- The floor under two batteries in a drone's nose.
- Datum: nose tip; x across, y aft, z up, in mm. The floor's top is at z = −40.
- Batteries: 64 wide, 210 long, 90 high, 2.6 kg each, at x = ±33.5, y = 94 to 304, on 2 mm pads that start at y = 148.
- Each is held by two straps, 20 × 1, round battery and floor, with their middles at y = 180 and 275.
- A stop 44 wide stands behind each, y = 305 to 315.
- Side rails: inner faces at x = ±69.5, from y = 151 to 419.
- Supports under z = −43: a 3 mm plate at y = 148 with a notch 133 wide, and another at y = 325. A bulkhead closes the rear at y = 419.
- Landing: 17 g, so 434 N from each battery.
- Needed: 150 a year.

At 17 g each battery presses with 2.6 × 9.81 × 17 = 434 N, so the load should go straight into the supports. I use flat 3 mm plywood, laser-cut: it is light and stiff, and bonds well along the rails.

The tray is 139 mm wide and fills the space between the rails. In front, a tongue 128 mm wide runs 3 mm on, into the notch of the front plate. The batteries' pads then bear over that plate and not on a free edge.

The straps need ways through. Notches 4 mm deep at both edges and slots 8 mm wide in the middle, all 24 mm long, pass the 20 mm straps; each middle slot takes the inner runs of both batteries' straps.

Four windows 44 mm wide take out weight. Those under the batteries lie between the straps. Those behind are 71 mm long and begin at y = 334, 6 mm aft of the plate at y = 325, so the stops keep their full footing and the floor rests on that plate along all its 139 mm. Windows that began 6 mm aft of the stops, at y = 321, would open over the plate: the floor would rest on it along only some 60 mm, and not at all in line with the batteries' middles.

CAD program (CadQuery, mm):

```python
"""Pack tray. The origin is the middle of its top, tongue left out: x = 0, y = 285, z = -40 from the nose tip. The axes are the brief's."""

import cadquery as cq

PLY = 3
BULKHEADS = {"nose": 89, "cradle": 148, "front leg": 325, "main": 419, "rear": 623, "leg": 960, "tail": 1151, "fire": 1347}  # y of the front faces
PACK_X = 33.5
PACK_RAIL_X = 71
PACK_TONGUE = 128  # width of the tray's tongue in the cradle's notch
STRAP_W = 20
STRAP_Y = (180, 275)
PACK_WINDOWS = [(sum(STRAP_Y) / 2, 62), (369.5, 71)]  # in the tray, under each pack and aft of the front leg frame, on which the tray rests: y of the middle, length
PACK_TRAY = (2 * PACK_RAIL_X - PLY, BULKHEADS["main"] - BULKHEADS["cradle"] - PLY)
PACK_TRAY_Y = BULKHEADS["main"] - PACK_TRAY[1] / 2

# The floor under the packs, notched and slotted for their straps. Its tongue lies on the cradle
tray = (
    cq.Workplane("XY")
    .rect(*PACK_TRAY)
    .extrude(-PLY)
    .moveTo(0, -PACK_TRAY[1] / 2)
    .rect(PACK_TONGUE, 2 * PLY)
    .extrude(-PLY)
)
straps = (
    cq.Workplane("XY")
    .pushPoints([(x, y - PACK_TRAY_Y) for x in (-PACK_TRAY[0] / 2, 0, PACK_TRAY[0] / 2) for y in STRAP_Y])
    .rect(8, STRAP_W + 4)
    .extrude(-PLY)
    .edges("|Z")
    .fillet(1.5)
)
tray = tray.cut(straps)
for y, long in PACK_WINDOWS:
    windows = (
        cq.Workplane("XY")
        .pushPoints([(PACK_X, y - PACK_TRAY_Y), (-PACK_X, y - PACK_TRAY_Y)])
        .rect(44, long)
        .extrude(-PLY)
        .edges("|Z")
        .fillet(12)
    )
    tray = tray.cut(windows)

result = tray
```
